The gripper on a robot's arm is shut by a rod that pulls two links, one on each side, and this part joins them. The rod is 6 mm, steps down to an M4 end 18 mm long, and pulls with up to 700 N over a stroke of 25 mm. Each link is 10 mm thick with a round end of 5 mm radius, and turns on a 4 x 16 mm pin 11 mm from the rod's axis, square to it. The links lean from 17° to 78° off the rod's axis and carry up to 1,700 N each. Other moving parts leave 24 mm clear on either side of the axis. Indoor use, 100 a year.

Each pin should be held at both ends, or it would tilt under load. That gives an H in plan: a web in the middle for the rod, and a slot on each side for a link, between two 3 mm legs. I mill it from a 6061 block in two set-ups and hard anodise it.

The slots are 10.4 mm wide, 0.2 mm of play a side, so the whole is 16.4 mm thick and the pins end just inside its faces. They are pressed into reamed holes, which are plugged while the block is anodised: a hard film of 0.05 mm grows by half its thickness, and would close them by 0.05 mm. The web is 8.4 mm wide, which leaves 1.8 mm behind the link's round end as it turns. The slots' corners have to end within that gap: a radius of 2.7 mm would reach further out and leave the link's square edges only 0.05 mm a side, and it would rub there. So their radius is 1.7 mm, cut with a 3 mm end mill, and the link keeps its 0.2 mm a side right to its end.

It is 12 mm high, so 6 mm of the rod's thread stands out for a lock nut, which does the pulling. At 350 N a side, each leg bends 175 N over 6.8 mm: 1,190/(3 x 12²/6) = 17 MPa, and the links' sideways pull, at most 350 x tan 78° = 1,650 N a side, adds about 23. That makes 40 MPa, and 6061-T6 yields at 240 or more. The length of 35 mm keeps 6.5 mm from the moving parts.

CAD program (CadQuery, mm):

```python
"""Slider."""

import cadquery as cq

PRESS = 0.02
JAW_T = 10
LINK_T = 3
LINK_PIN = (4, 16)
SIDE_PLAY = 0.2
SLIDER_PIN = 11
SLIDER_H = 12
SLIDER_W = 35
SLIDER_WEB = 8.4

SLIDER_T = JAW_T + 2 * (SIDE_PLAY + LINK_T)

slots = (
    cq.Workplane("XY")
    .pushPoints([(s * (SLIDER_WEB + SLIDER_W) / 2, 0) for s in (-1, 1)])
    .box(SLIDER_W, JAW_T + 2 * SIDE_PLAY, SLIDER_H)
    .edges("|Z")
    .fillet(1.7)  # the corners end short of the link's square edges
)

pin_holes = (
    cq.Workplane("XZ")
    .pushPoints([(-SLIDER_PIN, 0), (SLIDER_PIN, 0)])
    .circle((LINK_PIN[0] - PRESS) / 2)
    .extrude(SLIDER_T, both=True)
)

slider = (
    cq.Workplane("XY")
    .box(SLIDER_W, SLIDER_T, SLIDER_H)
    .cut(slots)
    .cut(pin_holes)
)

top_hole = cq.Workplane("XY").circle(4.1 / 2).extrude(SLIDER_H, both=True)

result = slider.cut(top_hole)
```
